Closes a driven hip joint on the wearer's side, and stops the joint at its ends. Datum: hip axis, x forward, y up, in mm.

- Drive housing: the plate seats on four posts with M5 threads at (±42, −68) and (±30, −178).
- Output link: a disc of radius 72 and a 64 wide arm, 1 from the seat plane. Under load it leans about 1.2 toward the plate above the axis. Upright, the arm points 150° round from forward; it turns 120° one way and 30° back. Buffer rings 18 × 10 × 5 must meet it there, at 117 Nm.
- Wires pass between link and plate.
- Guide bar, 42 × 6, on the wearer's face at x = 44, up to y = 16: M5 stop screws at (44, −100) and (44, −176), M5 clamp heel at (44, −154), 5 mm stud at (70, −133).
- Cap with a 16 mm spigot on the axis.
- Thigh cover: M3 screws at (14, −51) and (−19, −157).
- Front strips: tabs 12 long and 2 thick reach 2 into the plate at x = 72, y = −45, −105, −156 and −178.
- Driver board: 74 square about (0, −112), 1.9 from the seat plane, with the pins of its sockets toward the plate.

Quantity: 50 a year.

I mill this from thicker 7075 plate down to 5.5 mm, because stops, bar and posts all load it locally.

The stops are 10 mm bosses in one piece with the plate, 58 mm from the axis, each holding a buffer. Half the arm plus the buffer's radius is 41 mm, so each boss stands 45° beyond the arm's end position. The arm's side meets the buffer 41 mm out, so 117 Nm puts 2.9 kN on the boss, or 36 MPa in shear. Both bosses stand clear of the wires' pocket.

Elsewhere around the joint a pocket 2.5 mm deep makes room for the wires and leaves a 3 mm web, less where panels and channel cut in from the other face. Outside the pocket, the half above the axis is relieved by 0.5 mm, so the gap to the link is at least 1.5 mm against a lean of 1.2.

The guide bar lies in a channel 1.5 mm deep and 42.2 mm wide. That leaves only 4 mm for M5 threads, so bosses behind the stop screws add 3 mm, and the one at the clamp's heel 5.5 mm. A stepped window opens the plate lower down.

The part in build123d (millimetres):

```python
"""Inner hip plate left. Z points toward the wearer; the seat plane on the posts is at z = 54.5."""

import math
from functools import cache
from build123d import *

THIGH = 380
HIP_RANGE = (-30, 120)
KNEE_RANGE = (0, 100)
JOINT_R, FORK = 75, 60
OUTER_T = 6
INNER_T = 5.5
WEB = 3
INNER_Z = FORK - INNER_T
LINK_RELIEF = 0.5  # of the inner plate's free half, toward which the loaded link leans
HALF_THIGH = THIGH / 2
PANEL_R, PANEL_DEPTH = 60, 1.2
ZERO_HOLES, BUTTON_HOLES = [(-12, 25), (-12, 60)], [(-13, -41.5), (4, -41.5)]
CAP_SPIGOT = 16
BAR_X = 44
BAR_W = 42
BAR_SUNK = 1.5
BAR_TOP = 16
BAR_END = -278
BAR_SCREWS = [(x, y) for x in (-12, 12) for y in (-230, -266)]
STOP_PINS = [(BAR_X, -100), (BAR_X, -176)]
BRIDGE_Y = -133
BRIDGE_SPAN = 26
FRONT_STUD = (BAR_X + BRIDGE_SPAN, BRIDGE_Y)
CLAMP_HEEL = (BAR_X, -154)
COVER_TOP = -45
COVER_SCREWS, SHORT_COVER_SCREW = [(14, -51), (-19, -157)], (14, -114)
CUFF_STUD, SPACER_D = (14, -160), 8
STRIP_X = {"hip": 72, "knee": 72.4}
STRIP_ENDS = (-21, 0.4 - HALF_THIGH)
STRIP_GAP = SPACER_D / 2 + 0.1
STRIPS = {"hip": {"Hip strip": ((STRIP_ENDS[0], BRIDGE_Y + STRIP_GAP), (-45, -105)), "Shutter strip": ((BRIDGE_Y - STRIP_GAP, STRIP_ENDS[1]), (-156, -178))},
          "knee": {"Front strip": (STRIP_ENDS, (-45, -170))}}  # ends and tabs
POSTS = [(-42, -68), (42, -68), (-30, -178), (30, -178)]
PINNED_POST = POSTS[1]
POST_PIN_D = 8
POST_PIN_SEAT = 3.3
STOP_R = 58
STOP_D = 10
STOP_H = 5.5
BUFFER_D = 18
ARM_ANGLE = 150
ARM_W = 64
NECK_W = 54
BRACKET_H = 24
PITCH = {2.5: 0.45, 3: 0.5, 4: 0.7, 5: 0.8, 6: 1, 8: 1.25, 10: 1.5}  # ISO 261, coarse
CLEAR = {2.5: 2.9, 3: 3.4, 4: 4.5, 5: 5.5, 6: 6.6, 8: 9}  # ISO 273, medium
LEAD_IN = 0.4
PILOT = 0.02  # play of a bored pilot (H7 on h6)
CUT, KEEP = Mode.SUBTRACT, Mode.INTERSECT
X, Y, Z = Vector(1, 0, 0), Vector(0, 1, 0), Vector(0, 0, 1)
BELOW = (Align.CENTER, Align.CENTER, Align.MAX)


def sin(a):
    return math.sin(math.radians(a))


def cos(a):
    return math.cos(math.radians(a))


def turned(p, a, about=(0, 0)):
    """The point p, turned by a and shifted to about."""
    return about[0] + p[0] * cos(a) - p[1] * sin(a), about[1] + p[0] * sin(a) + p[1] * cos(a)


def level(z):
    return Plane.XY.offset(z)


def seat(at, out, x=None):
    """Where a screw bears or a hole begins: Z points out of the work."""
    return Location(Plane(at, x_dir=x or (Y if abs(Vector(out).X) > 0.9 else X), z_dir=out))


def seats(points, z, out):
    return [seat((x, y, z), out) for x, y in points]


def span(x0, x1, y0, y1, r=0, mode=Mode.ADD):
    with Locations(((x0 + x1) / 2, (y0 + y1) / 2)):
        if r:
            RectangleRounded(abs(x1 - x0), abs(y1 - y0), r, mode=mode)
        else:
            Rectangle(abs(x1 - x0), abs(y1 - y0), mode=mode)


def discs(points, d, mode=Mode.ADD):
    with Locations(*points):
        Circle(d / 2, mode=mode)


def slot(a, b, w, mode=Mode.ADD):
    with Locations(((a[0] + b[0]) / 2, (a[1] + b[1]) / 2)):
        SlotCenterToCenter(math.dist(a, b), w, rotation=math.degrees(math.atan2(b[1] - a[1], b[0] - a[0])), mode=mode)


def polygon(points, mode=Mode.ADD):
    area = sum(a[0] * b[1] - a[1] * b[0] for a, b in zip(points, [*points[1:], points[0]]))
    Polygon(*(points if area > 0 else points[::-1]), align=None, mode=mode)


def corners(sketch, inside):
    """The inside or the outside corners of a sketch."""
    found = []
    for face in sketch.faces():
        for vertex in face.vertices():
            p = Vector(vertex)
            ways = [e % t * (1 - 2 * t) for e in face.edges() for t in (0, 1) if (e @ t - p).length < 1e-4]
            if len(ways) == 2 and (between := ways[0] + ways[1]).length > 0.05 and face.is_inside(p + between.normalized() * 0.05) != inside:
                found.append(vertex)
    return found


def block(x0, x1, y0, y1, z0, z1, r=0, mode=Mode.ADD):
    with BuildSketch(level(min(z0, z1))) as plan:
        span(x0, x1, y0, y1, r)
    extrude(plan.sketch, abs(z1 - z0), mode=mode)


def bosses(places, d, length):
    with Locations(*places):
        Cylinder(d / 2, length, align=BELOW)


def drilled(places, d, depth):
    with Locations(*places):
        Cylinder(d / 2, depth, align=BELOW, mode=CUT)


def bored(places, d, depth, mouth=LEAD_IN):
    """A seat with its lead-in."""
    with Locations(*places):
        Cylinder(d / 2, depth, align=BELOW, mode=CUT)
        Cone(d / 2 - 0.2, d / 2 + mouth, mouth + 0.2, align=BELOW, mode=CUT)


def countersunk(places, size, depth):
    """For ISO 10642."""
    bored(places, CLEAR[size], depth, (2.24 * size - CLEAR[size]) / 2)


def tapped(places, size, depth, blind=True):
    drilled(places, size, depth)
    if blind:
        drilled(places, size - PITCH[size], depth + 3 * PITCH[size])


def stop_places(joint):
    """The lug of the output link meets a buffer at each end of the hip's range, and at the end of the knee's flexion."""
    clear = math.degrees(math.asin(((ARM_W if joint == "hip" else NECK_W) + BUFFER_D) / 2 / STOP_R))
    angles = (ARM_ANGLE - HIP_RANGE[1] - clear, ARM_ANGLE - HIP_RANGE[0] + clear) if joint == "hip" else (90 + KNEE_RANGE[1] + clear,)
    return [turned((STOP_R, 0), a) for a in angles]


KNEE_BAR_SCREWS = [(BAR_X + x, -THIGH - y) for x, y in BAR_SCREWS]
CLAMP, CLAMP_L = seat((*CLAMP_HEEL, 0), Z, Vector(FRONT_STUD) - Vector(CLAMP_HEEL)), math.dist(CLAMP_HEEL, FRONT_STUD)


def channel_end(joint):
    return BAR_TOP + 1 if joint == "hip" else 0.1 - THIGH - BAR_END


def post_seats(joint, z, out, front=1):
    """The front screws lie under the bar."""
    return [seat((front * x, y, z - out.Z * BAR_SUNK * (x > 0)), out) for x, y in POSTS if x < 0 or y < channel_end(joint)]


def cover_screws(joint, out):
    """Inside the knee, the cuff's bracket takes the place of one screw."""
    return COVER_SCREWS if joint == "hip" else COVER_SCREWS[:1] if out.Z > 0 else [*COVER_SCREWS, SHORT_COVER_SCREW]


@cache
def plate_outline():
    with BuildSketch() as outline:
        Circle(JOINT_R)
        span(-JOINT_R, JOINT_R, -JOINT_R, COVER_TOP, mode=CUT)
        polygon([(JOINT_R, 9), (JOINT_R, -HALF_THIGH), (-36.5, -HALF_THIGH), (-36.5, -95), (-48, -74), (-48, 0), (JOINT_R - 9, 27)])
        fillet(corners(outline.sketch_local, True), 3.2)
    return outline.sketch


@cache
def plate_panels(joint):
    with BuildSketch() as panels:
        span(-JOINT_R, -29, -28, JOINT_R)
        span(-2, JOINT_R, 20 if joint == "hip" else 16, JOINT_R)
        Circle(PANEL_R, mode=KEEP)
        Circle(26, mode=CUT)
        if joint == "knee":
            span(28, 64, -92, -8)
        fillet(corners(panels.sketch_local, False), 3.2)
    return panels.sketch


def plate_face(joint, z, out):
    """What the outer and the inner plate share: panels, the bar's channel, and the holes."""
    extrude(level(z) * plate_panels(joint), PANEL_DEPTH, dir=-out, mode=CUT)
    block(BAR_X - BAR_W / 2 - 0.1, BAR_X + BAR_W / 2 + 0.1, -HALF_THIGH - 10, channel_end(joint), z, z - out.Z * BAR_SUNK, 4.2, CUT)
    bored(seats([(0, 0)], z, out), CAP_SPIGOT, OUTER_T, 0.3)
    drilled(seats(ZERO_HOLES, z, out), 3.4, OUTER_T)
    countersunk(post_seats(joint, z, out), 5, OUTER_T)
    tapped(seats(cover_screws(joint, out), z, out), 3, OUTER_T, blind=False)
    if joint == "knee":
        tapped(seats(KNEE_BAR_SCREWS, z, out), 4, OUTER_T, blind=False)
        drilled(seats([CUFF_STUD], z, out), CLEAR[5], OUTER_T)
        bored(seats([PINNED_POST], INNER_Z if out.Z > 0 else OUTER_T, -out), POST_PIN_D, POST_PIN_SEAT, 0.3)


def strip_slots(joint, z, depth):
    with BuildSketch(level(z)) as slots:
        for y in (y for _, tabs in STRIPS[joint].values() for y in tabs):
            slot((STRIP_X[joint], y - 6), (STRIP_X[joint], y + 6), 2.3)
    extrude(slots.sketch, depth, mode=CUT)


@cache
def inner_plate(joint):
    with BuildPart() as part:
        extrude(level(INNER_Z) * plate_outline(), INNER_T)
        bosses(seats(stop_places(joint), INNER_Z, Z), STOP_D, STOP_H)
        with BuildSketch(level(INNER_Z)) as room:  # for the leg's wires
            Circle(68)
            span(-JOINT_R, JOINT_R, -JOINT_R, -24, mode=CUT)
            discs([stop_places(joint)[0] if joint == "hip" else (NECK_W / 2 + 6, 48)], 36, CUT)
            Circle(49)
            span(-8, 8, -95, 0)
            fillet(corners(room.sketch_local, False), 3.2)
        extrude(amount=INNER_T - WEB, mode=CUT)
        block(-JOINT_R, JOINT_R, 0, JOINT_R, INNER_Z, INNER_Z + LINK_RELIEF, mode=CUT)
        block(-32, 32, -145, -119, INNER_Z, INNER_Z + 2, 3.2, CUT)  # keeps 2.3 from the pins of the driver's sockets
        block(-27, 14, -142, -84, INNER_Z, FORK, 8.2, CUT)  # window over the driver
        strip_slots(joint, INNER_Z, 2.2)
        plate_face(joint, FORK, Z)
        if joint == "hip":
            block(-12, 14, -182, -120, INNER_Z, FORK, 8.2, CUT)
            bosses(seats(STOP_PINS, INNER_Z, Z), 11, 3)
            with BuildSketch(Plane(CLAMP).offset(INNER_Z)):  # rib under the guide clamp
                slot((0, 0), (CLAMP_L - 13, 0), 16)
            extrude(amount=-2)
            bosses(seats([CLAMP_HEEL], INNER_Z, Z), 11, STOP_H)
            tapped(seats([*STOP_PINS, CLAMP_HEEL], FORK, Z), 5, INNER_T + STOP_H, blind=False)
            drilled(seats([FRONT_STUD], FORK, Z), CLEAR[5], INNER_T)
        else:
            drilled(seats(BUTTON_HOLES, FORK, Z), 3.4, WEB)
            block(NECK_W / 2 + PILOT, NECK_W / 2 + 12, 42, 53, INNER_Z - STOP_H, INNER_Z + LINK_RELIEF, 2)  # the straight knee rests on solid metal
            block(-50, BAR_X, CUFF_STUD[1] - BRACKET_H / 2 - 0.1, CUFF_STUD[1] + BRACKET_H / 2 + 0.1, FORK - BAR_SUNK, FORK, mode=CUT)
    return part.part


result = inner_plate('hip')
```
